- Joins a camera cradle to the end of a turning tilt spindle. 200 a year.
- Datum: the spindle's end face, on the tilt axis; "out" is toward the cradle, 0° is straight down, counting toward the camera's back.
- Spindle: collar 86.92 mm across; six M5 threads on a 70 mm circle at 30° and every 60°; a 4 mm dowel on that circle at 60°, standing out 5 mm.
- Fixed housing: a recess 134 mm across, from 1 mm in to 8 mm out. Behind it a 94 mm bore runs 4 mm further in. Dust must not reach the bearing there.
- Cradle plate: back face 12 mm out, with a vertical groove 20 wide and 3.2 deep. Three M6 screws, 32 mm apart on the vertical through the axis, reach 11.5 mm past that face.
- Load: 70 kg, centred on the axis 117 mm beyond the plate's back face, and 48 N·m of torque.

The load bends the spindle joint with 687 N × 0.129 m = 89 N·m, so the plate should bear on a wide face. The flange is a 132 mm disc of 6061, turned from bar, which leaves 1 mm all round in the recess.

A rim bored 87 mm centres it on the collar. The rim's outside is 93 mm, so it runs 0.5 mm inside the housing's bore and makes a labyrinth without a rubbing seal.

A tongue 19.95 mm wide and 3 mm high is milled across the front. It carries the torque into the plate's groove, yet lets the plate be moved up and down. The M6 threads run through disc and tongue, 15 mm in all.

The M5 heads are sunk to a seat 6 mm from the spindle. Their tops end 1 mm below the plate's face, so the plate lies flat. Powder coating covers what shows.

The model, in CadQuery:

```python
"""Tilt flange.

Drawn about the tilt axis (z), which points in, away from the cradle. The spindle's end face lies at z = -1, and x points straight down.
"""

import cadquery as cq

FOOT_D = 132
PITCH = 32
TONGUE_W = 19.95
TONGUE_H = 3
LIP_D = 94
COLLAR_D = 87
SPINDLE_END = -1
SPINDLE_PCD = 70
FLANGE_T = 12
RIM_H = 3.5
THREAD = {2.5: (0.45, 2.9), 3: (0.5, 3.4), 4: (0.7, 4.5), 5: (0.8, 5.5), 6: (1, 6.6)}

END_W = SPINDLE_END - FLANGE_T


def level(z):
    return cq.Workplane("XY", origin=(0, 0, z))


def spindle_face(body, seat):
    """Holes of a piece that is screwed to the spindle's outer end, with the screws' heads at seat."""
    return (
        body.copyWorkplane(level(SPINDLE_END))
        .polarArray(SPINDLE_PCD / 2, 30, 360, 6)
        .circle(THREAD[5][1] / 2)
        .cutBlind(-30)
        .copyWorkplane(level(seat))
        .polarArray(SPINDLE_PCD / 2, 30, 360, 6)
        .circle(9.5 / 2)
        .cutBlind(-30)
        .copyWorkplane(level(SPINDLE_END))
        .polarArray(SPINDLE_PCD / 2, 60, 360, 1)
        .circle(4.1 / 2)
        .cutBlind(-30)
    )


def labyrinth():
    """The rim that centres a piece on the spindle's collar and runs inside the housing's lip."""
    outer, inner, top = LIP_D / 2 - 0.5, COLLAR_D / 2, SPINDLE_END + RIM_H
    return [
        (outer, SPINDLE_END - 0.5),
        (outer, top - 0.3),
        (outer - 0.3, top),
        (inner + 0.5, top),
        (inner, top - 0.5),
        (inner, SPINDLE_END),
    ]


def flange_section():
    return [
        (0, END_W - TONGUE_H),
        (FOOT_D / 2, END_W - TONGUE_H),
        (FOOT_D / 2, SPINDLE_END - 1),
        (FOOT_D / 2 - 0.5, SPINDLE_END - 0.5),
        *labyrinth(),
        (0, SPINDLE_END),
    ]


flange = (
    cq.Workplane("XZ")
    .polyline(flange_section())
    .close()
    .revolve(360, (0, 0), (0, 1))
    .copyWorkplane(level(END_W))
    .pushPoints([(0, side * (TONGUE_W + FOOT_D) / 2) for side in (1, -1)])  # leaves the tongue standing
    .rect(FOOT_D + 2, FOOT_D)
    .cutBlind(-TONGUE_H)
)
flange = spindle_face(flange, SPINDLE_END - 6)
flange = (
    flange.copyWorkplane(level(SPINDLE_END))
    .pushPoints([(k * PITCH, 0) for k in (-1, 0, 1)])
    .circle(6 / 2)
    .cutBlind(-(FLANGE_T + TONGUE_H))
)

result = flange
```
